We need the main frame of an exoskeleton's back box, ten a year. Datum: middle of its underside, x sideways, z up.

- Two M10 studs cross the full width at z = 365 and 425. Shoulder sleeves seat on its outer sides at x = ±150.
- Three equipment plates lie on its front, 12.5 mm ahead of the stud axes, with M6 bolts at x = ±139 and z = 45, 110, 150, 280, 325 and 395.
- A 4 mm yoke lies on top at z = 450, with M6 bolts at x = ±25 and ±125. Hoops bolt on underneath at x = ±125.
- Cladding takes 4.2 mm self-tapping screws in both sides at z = 75, 180 and 250.
- A tray 264 mm wide slides in from the front, its top as high as z = 34.

A blocked arm puts 165 N m about x into one side through the studs. The hanging weight bypasses the frame's top corners. Used indoors.

The bolt faces form a rectangle of 300 by 450 mm, so one length of channel can go round it. I use 2 mm S355, laser-cut flat, with its flanges notched at the corners and its web bent to a 16 mm radius. The ends meet at the top with a 4 mm gap, where the yoke splices them.

The uprights govern. They are 25 mm wide with 20 mm flanges. With a bolt hole in the front flange the section modulus is about 680 mm³, so 165 N m gives about 240 N/mm². Top and bottom keep 15 mm flanges.

Full flanges would reach in to x = ±130 and catch the 264 mm tray. A 24 mm mitre at the foot of each upright lets it pass.

The 11 mm stud holes are drilled after bending, so that each pair lines up across the frame. Round holes and slots fill the free lengths of web and stop short of the bolts.

CAD program (FreeCAD, mm):

```python
"""Back frame."""

import FreeCAD as App
import Part
from FreeCAD import Vector
import math

CHANNEL = (25, 15, 1.5)  # mounting channel: web, flange, thickness
UPRIGHT_FLANGE, FRAME_GAUGE, FRAME_R = 20, 2, 16  # the back's U is heavier: an upright takes a blocked shoulder's 165 N m at 240 N/mm2
UPRIGHT_LINE, UPRIGHT_MITRE = 11, 24  # its bolt line; the mitre at its foot lets the battery tray pass
WEB, FLANGE, GAUGE = CHANNEL
PERF_PITCH, PERF_HOLE, PERF_SLOT = 25, 10, (15, 7)
NOTCH = 3  # mitre at a notch
PLATE = 3  # equipment plates
THICK = 4  # yoke
CLEAR = {4: 4.5, 5: 5.5, 6: 6.6, 8: 9, 10: 11, 12: 13}
SCREW_PILOT = 3.3
BACK_W = 300
BACK_H = 450
HOOP_X = 125  # two hoops of 1 m
YOKE_BOLT_X = 25
EQUIPMENT_BOLT_Z = {"battery": (45, 110), "valve": (150, 280), "compressor": (325, 395)}
BALL_HOLES = 60
SHOULDER_Z = 395
X, Y, Z = Vector(1, 0, 0), Vector(0, 1, 0), Vector(0, 0, 1)
BOTH = (1, -1)


def both_sides(half):
    """A whole outline from its +x half."""
    return [*half, *((-p[0], *p[1:]) for p in reversed(half))]


def polygon(points):
    return Part.Face(Part.makePolygon([*points, points[0]]))


def drill(shape, d, spots, depth=8):
    """Holes at spots, each a point and the direction out of the face."""
    return shape.cut([Part.makeCylinder(d / 2, 2 * depth, at - out * depth, out) for at, out in spots])


def channel_web(length, t):
    """The web along y with the bends at the roots of its flanges, from z = 0 up."""
    half = WEB / 2 - 2 * t
    outer, inner = 2 * t, t
    c = math.sqrt(0.5)

    def at(side, radius, across, down):
        return Vector(side * (half + radius * across), 0, 2 * t - radius * down)

    def arc(side, radius, rising):
        ends = [at(side, radius, 0, 1), at(side, radius, c, c), at(side, radius, 1, 0)]
        return Part.Arc(*(ends if rising else ends[::-1])).toShape()

    def line(a, b):
        return Part.LineSegment(a, b).toShape()

    profile = Part.Wire([
        arc(-1, outer, False),
        line(at(-1, outer, 0, 1), at(1, outer, 0, 1)),
        arc(1, outer, True),
        line(at(1, outer, 1, 0), at(1, inner, 1, 0)),
        arc(1, inner, False),
        line(at(1, inner, 0, 1), at(-1, inner, 0, 1)),
        arc(-1, inner, True),
        line(at(-1, inner, 1, 0), at(-1, outer, 1, 0)),
    ])
    return Part.Face(profile).extrude(Y * length)


def flange(x, length, height, t, mitres):
    """The flat of a flange beyond its bend."""
    return polygon([
        Vector(x, 0, 2 * t),
        Vector(x, length, 2 * t),
        Vector(x, length - mitres[1], height),
        Vector(x, mitres[0], height),
    ]).extrude(X * t)


def corner(y, t, r):
    """The bend of the web at the end of a straight."""
    half = WEB / 2 - 2 * t
    section = polygon([Vector(-half, y, 0), Vector(half, y, 0), Vector(half, y, t), Vector(-half, y, t)])
    return section.revolve(Vector(0, y, r + t), X, 90)


def slot(y, t):
    """A slot along y, right through the web."""
    length, width = PERF_SLOT
    r, s = width / 2, (length - width) / 2
    wire = Part.Wire([
        Part.LineSegment(Vector(r, y - s, -1), Vector(r, y + s, -1)).toShape(),
        Part.Arc(Vector(r, y + s, -1), Vector(0, y + s + r, -1), Vector(-r, y + s, -1)).toShape(),
        Part.LineSegment(Vector(-r, y + s, -1), Vector(-r, y - s, -1)).toShape(),
        Part.Arc(Vector(-r, y - s, -1), Vector(0, y - s - r, -1), Vector(r, y - s, -1)).toShape(),
    ])
    return Part.Face(wire).extrude(Z * (t + 2))


def perforate(shape, place, length, bolts, t):
    """Round holes and slots in turn along the straight's y, left out beside bolts."""
    count = int(length // PERF_PITCH)
    holes = []
    for k in range(count):
        y = length / 2 + (k - (count - 1) / 2) * PERF_PITCH
        centre = place.multVec(Vector(0, y, 0))
        if all((at - centre).Length > 17 for at, out in bolts):
            holes.append(slot(y, t) if k % 2 else Part.makeCylinder(PERF_HOLE / 2, t + 2, Vector(0, y, -1)))
    return shape.cut(holes) if holes else shape


def notched_channel(path, bolts, t, r, deeper):
    """One length of channel, its flanges notched and its web bent at each corner of the path. deeper: {straight: (flange, its two mitres)}."""
    path = [Vector(*p) for p in path]
    last = len(path) - 2
    parts = []
    for k, (p, q) in enumerate(zip(path, path[1:])):
        height, m0, m1 = deeper.get(k, (FLANGE, NOTCH, NOTCH))
        ahead, back = r + t, r + t
        if k == 0:
            ahead, m0 = 0, 0
        if k == last:
            back, m1 = 0, 0
        length = (q - p).Length - ahead - back
        along = (q - p).normalize()
        place = App.Placement(p + along * ahead, App.Rotation(Y, along, Y.cross(along), "XYZ"))
        pieces = [flange(x, length, height, t, (m0, m1)) for x in (-WEB / 2, WEB / 2 - t)]
        if k < last:
            pieces.append(corner(length, t, r))
        straight = channel_web(length, t).multiFuse(pieces).removeSplitter()
        straight = perforate(straight, place, length, bolts, t)
        parts.append(straight.transformed(place.toMatrix()))
    return parts[0].multiFuse(parts[1:]).removeSplitter()


def on_plate(x, z):
    return Vector(x, -WEB / 2 - PLATE, z), Y * -1


HALF_W = BACK_W / 2
HOOP_TOP = BACK_H + THICK + GAUGE
SHOULDER_STUD_Z = [SHOULDER_Z + k * BALL_HOLES / 2 for k in BOTH]
YOKE_BOLTS = [(Vector(k * YOKE_BOLT_X, 0, BACK_H + THICK), Z) for k in BOTH]
HOOP_BOLTS = [(Vector(0, 0, HOOP_TOP), Z), (Vector(0, 0, -GAUGE), Z * -1)]
SIDE_SCREWS, HATCH_SCREWS = [(0, 180), (0, 250)], [(0, 75)]
PLATE_BOLTS = {name: [on_plate(k * (HALF_W - UPRIGHT_LINE), z) for z in levels for k in BOTH] for name, levels in EQUIPMENT_BOLT_Z.items()}


def on_hoops(spots):
    return [(at + X * (k * HOOP_X), out) for k in BOTH for at, out in spots]


studs = [(Vector(k * HALF_W, 0, z), X) for k in BOTH for z in SHOULDER_STUD_Z]
screws = [(Vector(k * HALF_W, y, z), X) for k in BOTH for y, z in SIDE_SCREWS + HATCH_SCREWS]
bolts = YOKE_BOLTS + on_hoops(HOOP_BOLTS)
uprights = {1: (UPRIGHT_FLANGE, NOTCH, UPRIGHT_MITRE), 3: (UPRIGHT_FLANGE, UPRIGHT_MITRE, NOTCH)}
frame = notched_channel(both_sides([(2, 0, BACK_H), (HALF_W, 0, BACK_H), (HALF_W, 0, 0)]), studs + screws + bolts, FRAME_GAUGE, FRAME_R, uprights)
frame = drill(frame, CLEAR[6], bolts)
frame = drill(frame, CLEAR[6], sum(PLATE_BOLTS.values(), []))
frame = drill(frame, CLEAR[10], studs)
frame = drill(frame, SCREW_PILOT, screws)

result = frame
Part.show(result)
```
